Each finger of our air gripper swings 20° on a fixed shaft, 180 times a minute, with grease put in once at assembly. I need that shaft.

Measure from its middle. The finger's bore is 3 H7 and 7.9 mm wide, centred. The aluminium housing carries the shaft in holes bored 3 H7 and then hard anodised 0.025 mm thick, half of which grows into the hole, from 4 mm out to its side faces at 11.8 mm, and nothing may stand beyond those faces because the next gripper is close by. An M3 set screw comes in square to the shaft 8 mm either side of the middle. The finger pushes sideways with up to 75 N. It must push in by hand from one side and come out again for service. We use 10,000 a year.

The finger rubs directly on the shaft, so it needs a hard, smooth surface: 420 stainless, turned from bar, hardened and ground centreless to 2.97 mm. That leaves 0.03 mm in the finger's bore and about 0.01 mm in the anodised housing, enough to push in by hand.

Strength is easy. With 75 N spread over the 8 mm between the housing's cheeks, bending is 75 N·mm, or 29 MPa.

At 23 mm long it ends 0.3 mm short of each side face. Two necks, 2.6 mm in diameter and 3 mm wide, sit 8 mm either side of the middle. The set screws seat in them, so they locate the shaft endways, and any burr they raise stays below the ground diameter and does not jam the shaft when it is drawn out. The shaft is the same from either end.

CAD program (FreeCAD, mm):

```python
"""Pivot shaft."""

import FreeCAD as App
import Part
from FreeCAD import Vector

PIN_PLAY = 0.03
PIVOT_D = 3
SET_Y = 8
SHAFT_D, SHAFT_L, SHAFT_EDGE = PIVOT_D - PIN_PLAY, 23, 0.2
SHAFT_NECK_D, SHAFT_NECK_W = 2.6, 3  # seats for the set screws


def band(inner_d, outer_d, at, width):
    """The ring of a groove round Z."""
    base = Vector(0, 0, at)
    outer = Part.makeCylinder(outer_d / 2, width, base)
    return outer.cut(Part.makeCylinder(inner_d / 2, width, base))


shaft = Part.makeCylinder(SHAFT_D / 2, SHAFT_L, Vector(0, 0, -SHAFT_L / 2))
shaft = shaft.makeChamfer(SHAFT_EDGE, [e for e in shaft.Edges if isinstance(e.Curve, Part.Circle)])
for z in (-SET_Y, SET_Y):
    shaft = shaft.cut(band(SHAFT_NECK_D, PIVOT_D, z - SHAFT_NECK_W / 2, SHAFT_NECK_W))

result = shaft
Part.show(result)
```
